A steered drive wheel hangs under this plate, which slides up and down on four posts inside an AGV's drive well of 625 x 690 mm. From the steering axis, guide bushes with 47 mm seats and 66 mm flanges stand at (±100, ±200), the steering bearing's 90 mm hub and 12 M8 screws on a 112 mm circle lie in the middle, the steering reducer (80 mm pilot, M6 on 100) at (0, 150) and an encoder (60 mm pilot, M5 on 85) at (0, -150), both geared to the bearing; M12 jack screws act at (0, ±222), and on a radius of 150 mm sit two M12 switches at 147 and -57° and two M12 stop screws at 159.4 and -69.4°. Springs on the bushes press with up to 3.9 kN in all, a skidding tyre pulls sideways with 2.8 kN 318 mm below, and 160 plates are needed a year.

Everything that must run true to the steering axis meets in this plate: the gears' centre distances and the four sliding bushes. It is therefore laser-cut from S235, 310 x 480 x 15 mm, and the seats of hub, reducer, encoder and bushes are then bored in one set-up. The same set-up faces the plate just clean under the bushes' flanges, which hold the bushes upright: on a blank that is bowed by 0.5 mm they would lean by 0.4 mm over a bush's 122 mm, and the posts have only 0.2 mm of play. Nothing is welded to it that could pull them apart.

Bending is worst beside the bearing's screws, 56 mm from the axis, where 289 mm of width remain. A skid brings 2.8 kN x 0.318 m = 0.89 kN m, half of it to each end, and the springs add 1.96 kN x 0.144 m = 0.28. Together, 727 N m over 10,800 mm³ gives 67 MPa, against a yield of 235.

The jack screws turn in M12 threads cut right through the 15 mm, so they can draw the whole unit up. Switches and stops pass through plain holes and are clamped from both sides. Corners of R30 finish the outline.

The part in CadQuery (millimetres):

```python
"""Sprung plate."""

import math
import cadquery as cq

HEAVY_T = 15
MODULE = 2.5
RING_TEETH = 100
PINION_TEETH = 20
PINION_R = MODULE * (RING_TEETH + PINION_TEETH) / 2
SLEW, SLEW_PCD = (90, 210, 25), (112, 187)  # bolted crossed roller bearing
SPRUNG = (310, 480)
POSTS = [(x, y) for x in (-100, 100) for y in (-200, 200)]
BUSH_SEAT = (47, 10)
JACKS = [(0, -222), (0, 222)]
FLAG, FLAG_W, STEER_RANGE, STEER_STOP = 45, 24, 95, (25, 48)  # the last is a stop pin's diameter and length
LIMITS = [FLAG + way * (STEER_RANGE + 7) for way in (1, -1)]
STEER_ENDS = [FLAG + way * (STEER_RANGE + 10 + math.degrees(math.asin((FLAG_W + STEER_STOP[0]) / 2 / PINION_R))) for way in (1, -1)]
ENCODER_PILOT, ENCODER_PCD = 60, 85
STEER_REDUCER = (90, 80, 115, 80, 100, 6, 20, 48, (6, 6, 32, 3.5))
CLEAR = {3: 3.4, 4: 4.5, 5: 5.5, 6: 6.6, 8: 9, 10: 11, 12: 13.5, 16: 17}


def polar(r, angle):
    return r * math.cos(math.radians(angle)), r * math.sin(math.radians(angle))


def ring_of(pcd, count, start=0):
    return [polar(pcd / 2, start + k * 360 / count) for k in range(count)]


SLEW_INNER_BOLTS = ring_of(SLEW_PCD[0], 12)
LIMIT_SWITCHES, STEER_STOPS = [polar(PINION_R, a) for a in LIMITS], [polar(PINION_R, a) for a in STEER_ENDS]
STEER_BOLTS = [(x, y + PINION_R) for x, y in ring_of(STEER_REDUCER[4], 4, 45)]
ENCODER_BOLTS = [(x, y - PINION_R) for x, y in ring_of(ENCODER_PCD, 4, 45)]


def make_sprung_plate():
    # A tapped hole is drawn at its thread's size.
    return (
        cq.Workplane("XY")
        .box(*SPRUNG, HEAVY_T, centered=(True, True, False))
        .edges("|Z")
        .fillet(30)
        .faces(">Z")
        .workplane(origin=(0, 0, 0))
        .pushPoints([(0, 0)]).hole(SLEW[0])
        .pushPoints([(0, PINION_R)]).hole(STEER_REDUCER[3])
        .pushPoints([(0, -PINION_R)]).hole(ENCODER_PILOT)
        .pushPoints(POSTS).hole(BUSH_SEAT[0])
        .pushPoints(SLEW_INNER_BOLTS).hole(CLEAR[8])
        .pushPoints(STEER_BOLTS).hole(STEER_REDUCER[5])
        .pushPoints(ENCODER_BOLTS).hole(5)
        .pushPoints(LIMIT_SWITCHES).hole(12.5)
        .pushPoints(STEER_STOPS).hole(CLEAR[12])
        .pushPoints(JACKS).hole(12)
    )


result = make_sprung_plate()
```
